- Holds one ear of a 19-inch controller inside a robot's equipment box, so that it can't slide or tip.
- Datum: box floor (z = 0), back face of the ear (y = 0, y running back along the controller), and the ear's line of holes (x = 0).
- Ear holes: 6.6 mm, at z = 20.4 and 96.6.
- Floor: M6 threads at y = 22 and 40.
- The controller's body begins 12.5 mm to one side of the hole line.
- The controller weighs 7 kg and stands on its own feet. Jolts put 35 N on each bracket, fore and aft, at about z = 58.
- Once the controller is in, only its front can be reached.
- Eight a year; left and right should be the same piece.

Two faces at right angles, both with holes, make this a folded strip: 4 mm S235, laser-cut, bent once and zinc-plated.

The controller is screwed on from the front, and no hand gets behind the ear. So the upright has two 8.7 mm holes for pressed-in M6 clinch nuts, at the ear's heights. Steel gives the nuts a firm hold.

The strip is 24 mm wide and centred on the holes, which leaves 0.5 mm to the controller's body and makes one piece fit both sides. The upright is 108 mm high, 7 mm past the top nut's hole. The foot runs 50 mm back, with two 6.6 mm holes.

At the lower nut hole, 35 N with a 38 mm lever gives about 33 MPa.

The model, in build123d:

```python
"""Rack bracket."""

from build123d import *

X, Y, Z = Vector(1, 0, 0), Vector(0, 1, 0), Vector(0, 0, 1)
DOWN = (Align.CENTER, Align.CENTER, Align.MAX)
CLEARANCE = {2: 2.4, 3: 3.4, 4: 4.5, 5: 5.5, 6: 6.6, 8: 9}
CLINCH_HOLE = 8.7
RACK_H = 89
RACK_HOLES = (465, 76.2)
RACK_BRACKET, RACK_BRACKET_T, RACK_FOOT_SCREWS, RACK_LIFT = (24, 50, 108), 4, (22, 40), 14


def at(origin, way=Z, across=None):
    return Location(Plane(origin=origin, z_dir=way, x_dir=across))


def spots(points, z, way=Z):
    return [at((x, y, z), way, X) for x, y in points]


def moved(place, places):
    return [place * p for p in places]


def holes(places, d, depth):
    """Holes that go down from each place. Tapped holes are drawn at their major diameter."""
    with Locations(*places):
        Cylinder(d / 2, depth, align=DOWN, mode=Mode.SUBTRACT)


def corner_at(sketch, *points):
    return [sketch.vertices().sort_by_distance(p)[0] for p in points]


def rack_screws(y):
    """The outer holes of two units, IEC 60297: 6.35 from the top and from the underside."""
    return [at((side * RACK_HOLES[0] / 2, y, RACK_H / 2 + k * RACK_HOLES[1] / 2), -Y, X) for side in (-1, 1) for k in (-1, 1)]


width, foot, high = RACK_BRACKET
with BuildPart() as bracket:
    with BuildSketch(Plane.YZ) as section:
        Polygon((0, 0), (foot, 0), (foot, RACK_BRACKET_T), (RACK_BRACKET_T, RACK_BRACKET_T), (RACK_BRACKET_T, high), (0, high), align=None)
        fillet(corner_at(section, (0, 0)), 2 * RACK_BRACKET_T)
        fillet(corner_at(section, (RACK_BRACKET_T, RACK_BRACKET_T)), RACK_BRACKET_T)
    extrude(amount=width / 2, both=True)
    holes(spots([(0, y) for y in RACK_FOOT_SCREWS], RACK_BRACKET_T), CLEARANCE[6], RACK_BRACKET_T)
    holes(moved(Pos(RACK_HOLES[0] / 2, 0, RACK_LIFT), rack_screws(0)[:2]), CLINCH_HOLE, RACK_BRACKET_T)

result = bracket.part
```
